Each upright of our foot-clamped sheet folder is a 140 x 70 mm mild steel tube with 6 mm walls. A 30 mm pin crosses it and guides the clamping linkage. Please design the part that supports this pin at the upright's outer wall.

The pin turns in a bought PTFE-lined bush, 34 mm outside and 12 mm long, which needs backing over its whole length. We cut the hole in the wall to suit you. A moving clevis starts 15 mm in from the wall's outer face.

The left side is loaded hardest. A spring strut pulls on the pin with up to 3.7 kN, 82 mm outside that face, and the pin's other support is centred 64 mm inside it. The linkage adds 1.8 kN crosswise at your support. Both sides take the same part, so we need 1,000 a year, for unheated workshops.

The bush is 12 mm long and the wall only 6 mm, so the part is a ring 12 mm long, set into the wall. It stands 6 mm proud inside, which leaves 3 mm to the clevis.

The strut acts on a long overhang: 3.7 kN × (82 + 64) / (64 − 6) = 9.3 kN at this support. With the linkage's 1.8 kN crosswise it comes to √(9.3² + 1.8²) = 9.5 kN. On the bush that is 9,500 / (30 × 12) = 26 N/mm². Backed by the bare wall alone it would be 53 N/mm².

I turn it from S235, which welds readily to the upright. The outside is 43.9 mm, to slip into a 44 mm hole, and leaves 5 mm of steel round the bush. A 2 mm chamfer on the outer end takes the weld, which is dressed flush. Welding pulls the ring slightly out of line, so the 34 mm bore is finished afterwards, in line with the pin's other seat. It is painted with the stand.

The model, in FreeCAD:

```python
"""Outer boss."""

import FreeCAD as App
import Part
from FreeCAD import Vector

SLIP = 0.1  # play of a spigot that is welded
BROAD_EDGE = 2
LINED_BUSH_OD = {20: 23, 25: 28, 30: 34}  # ISO 3547 wrapped bushes lined with PTFE, by shaft
GUIDE_D, LEG_BOSS_D, LEG_BOSS_L = 30, 44, 12
d = GUIDE_D

boss = Part.makeCylinder((LEG_BOSS_D - SLIP) / 2, LEG_BOSS_L)
bottom_edge = [e for e in boss.Edges if abs(e.CenterOfMass.z) < 0.01]
boss = boss.makeChamfer(BROAD_EDGE, bottom_edge)
hole = Part.makeCylinder(LINED_BUSH_OD[d] / 2, LEG_BOSS_L + 2, Vector(0, 0, -1))
boss = boss.cut(hole)

result = boss
Part.show(result)
```
